People work beside this gripper, so no finger may reach the sliding yoke inside its head. Fill the space between the link plates.

Datum: the gripper's axis, level with the outer pivots; plus is toward the fingertips. The link plates leave 16 mm between them. Outer pivots, Ø5 pins: x ±24, height 0. Inner pivots, Ø6 sleeves: x ±10, height +23. All four run straight across the gap.

The yoke is 34 wide and 13 high and travels from −7.6 to +7.0. Its nut stands 2 mm above it, and the fixed screw ends at +16. The head's floor lies at −8 and its nose at +41. Each inner link carries a guard whose near edge stays 17 mm from its pivot as it swings from 2° inward to 61° outward.

Knocks only, some dust and oil. One per gripper, 50 a year.

The shape follows moving neighbours and carries no load, so laser-sintered PA12 suits it: no mould, tough, and indifferent to oil.

It is a 15.6 mm thick block, 0.2 mm clear of the link plates on each side. All four pivots pass through it and hold it, with 0.3 mm of play, so it needs no screws of its own.

The nose is rounded at 16.4 mm about each inner pivot. The guards swing about the same centres, so the narrowest gap stays at 0.6 mm while they point straight ahead or outward. With the fingers shut they lean 2° inward, over the flat between the two rounds, and 0.4 mm is left. Either is too small for a finger to pass.

A bay 35.2 mm wide gives the yoke 0.6 mm a side. It is open toward the motor and ends at +17 mm. That clears the screw's end by 1 mm and the nut at full travel by 1.5 mm. The flanks reach 30 mm from the axis, leaving over 3 mm of wall round the outer pivots.

CAD program (FreeCAD, mm):

```python
"""Yoke cover. It sits on the four pivots and keeps fingers from the yoke. Its nose is round about the inner pivots, so that the links' guards pass at an even gap.
z runs toward the fingertips from the robot's tool flange: the outer pivots, the brief's height 0, lie at z = 133."""

import FreeCAD as App
import Part
from FreeCAD import Vector

LINK_BAY_Z = (114, 125)
INNER_PIVOT = (10, 156)
OUTER_PIVOT = (24, 133)
LINK_Y = 8
SIDE_PLAY = 0.2
PIVOT_PIN = (5, 32)
SLEEVE = 6
YOKE = (34, 13)
GUARD_START = 17  # of a link's guard, from its pivot
COVER_PLAY, COVER_FLANK, COVER_BAY = 0.6, 30, 150  # the cover that shuts the head's flanks and nose between the links: its gaps, half width, and the end of its bay for the yoke


def rounded(shape, radius):
    """The shape with its edges along y rounded."""
    return shape.makeFillet(radius, [e for e in shape.Edges if e.BoundBox.YLength > 1])


CORE = 2 * (LINK_Y - SIDE_PLAY)  # thickness of what lies between the link plates

(x, z), nose, foot = INNER_PIVOT, GUARD_START - COVER_PLAY, LINK_BAY_Z[1] + SIDE_PLAY
y = -CORE / 2

slot = Part.Wire([
    Part.LineSegment(Vector(-x, y, z - nose), Vector(x, y, z - nose)).toShape(),
    Part.Arc(Vector(x, y, z - nose), Vector(x + nose, y, z), Vector(x, y, z + nose)).toShape(),
    Part.LineSegment(Vector(x, y, z + nose), Vector(-x, y, z + nose)).toShape(),
    Part.Arc(Vector(-x, y, z + nose), Vector(-x - nose, y, z), Vector(-x, y, z - nose)).toShape(),
])
cover = Part.Face(slot).extrude(Vector(0, CORE, 0))

half = [(COVER_FLANK, foot), (COVER_FLANK, OUTER_PIVOT[1] + 5), (x + nose - 2, z - 6)]
points = [Vector(u, y, v) for u, v in half + [(-u, v) for u, v in half[::-1]]]
flanks = Part.Face(Part.makePolygon(points + points[:1])).extrude(Vector(0, CORE, 0))
cover = cover.fuse(rounded(flanks, 1.5)).removeSplitter()

width, length = YOKE[0] + 2 * COVER_PLAY, 2 * (COVER_BAY - foot)
bay = Part.makeBox(width, 2 * LINK_Y, length, Vector(-width / 2, -LINK_Y, foot - length / 2))
cover = cover.cut(rounded(bay, 1.5))

for pivot, d in ((INNER_PIVOT, SLEEVE + 0.3), (OUTER_PIVOT, PIVOT_PIN[0] + 0.3)):
    for side in (1, -1):
        place = Vector(side * pivot[0], -LINK_Y, pivot[1])
        cover = cover.cut(Part.makeCylinder(d / 2, 2 * LINK_Y, place, Vector(0, 1, 0)))

result = cover.removeSplitter()
Part.show(result)
```
